- Connects an air piston to the wedge that closes a tong's jaws.
- Datum: the rear face of the wedge, on the rod's axis. There the wedge has an M5 thread, 8.8 mm deep.
- The piston's socket is 8 mm across and 3.8 deep, with its floor 35.8 mm behind the datum. An O-ring sits inside it, and an M4 x 10 countersunk screw comes through its 3.2 mm floor.
- Between them the rod slides through a cover with an 8 mm bore and an O-ring. With the jaws open, that ring ends 2.7 mm behind the datum.
- Force: 424 N pushing, 394 N pulling.
- The joint to the wedge must be tightened and undone by hand.
- Moist air is possible. 300 a year.

Moist air and a running seal call for a rod that doesn't rust, so it is turned from stainless 303 and its seal face ground.

The diameter is 7.95 mm, which leaves 0.05 mm in the guide. Strength doesn't decide it: 424 N on the 37 mm² around the rear thread is 11 MPa.

At the front, the full rod ends in a shoulder that pushes on the wedge, so the M5 stud only pulls. The stud is 7.5 mm long, and a 3.9 mm relief lets the shoulder seat. Pulling loads this neck to 394 / 11.9 = 33 MPa.

The rear end takes an M4 thread 8.5 mm deep. A 30° taper there lets the rod enter both O-rings without cutting them.

Two flats, 7 mm across, hold a thin spanner. They are only 2.2 mm long, so they stay ahead of the seal when the jaws are open.

The model, in FreeCAD:

```python
"""Piston rod. Origin at its rear end, on the floor of the piston's socket; z points to the wedge, whose rear face lies at z = ROD_L."""

import FreeCAD as App
import Part
from FreeCAD import Vector
from math import radians, tan

CORE = {3: 2.5, 4: 3.3, 5: 4.2}
POINT = 140
SEAL_ANGLE, SEAL_LEAD = 30, 0.4  # lead-ins for the O-rings
SEAL_LEAD_L = SEAL_LEAD / tan(radians(SEAL_ANGLE))
ROD_BORE = 8
ROD_D, ROD_L = ROD_BORE - 0.05, 35.8
ROD_THREAD_H, ROD_DRILL_H = 8.5, 11
STUD_L, RELIEF_D, RELIEF_W = 7.5, 3.9, 1.6
FLATS_AF, FLATS_L = 7, 2.2  # for a thin spanner: they stay ahead of the rod seal when the jaws are open


def point_h(d, angle):
    return d / 2 / tan(radians(angle / 2))


def turned(points):
    """The solid of revolution about z of a profile of (radius, z) points."""
    wire = Part.makePolygon([Vector(x, 0, z) for x, z in points + points[:1]])
    return Part.Face(wire).revolve(Vector(0, 0, 0), Vector(0, 0, 1), 360)


def drilling(d, depth, thread=0, thread_depth=0, point=POINT):
    """The room of a blind hole below z = 0, with its drill point and thread."""
    mouth = [(thread / 2, 0), (thread / 2, -thread_depth), (d / 2, -thread_depth)] if thread else [(d / 2, 0)]
    return turned([(0, 0), *mouth, (d / 2, -depth), (0, -depth - point_h(d, point))])


r, tip = ROD_D / 2, ROD_L + STUD_L
rod = turned([
    (0, 0), (r - SEAL_LEAD, 0), (r, SEAL_LEAD_L), (r, ROD_L),
    (RELIEF_D / 2, ROD_L), (RELIEF_D / 2, ROD_L + RELIEF_W), (5 / 2, ROD_L + RELIEF_W),
    (5 / 2, tip - (5 - RELIEF_D) / 2), (RELIEF_D / 2, tip), (0, tip),
])
for y in (FLATS_AF / 2, -FLATS_AF / 2 - ROD_D):
    rod = rod.cut(Part.makeBox(ROD_D, ROD_D, FLATS_L, Vector(-ROD_D / 2, y, ROD_L - FLATS_L)))
hole = drilling(CORE[4], ROD_DRILL_H, 4, ROD_THREAD_H)
rod = rod.cut(hole.rotated(Vector(0, 0, 0), Vector(1, 0, 0), 180))

result = rod
Part.show(result)
```
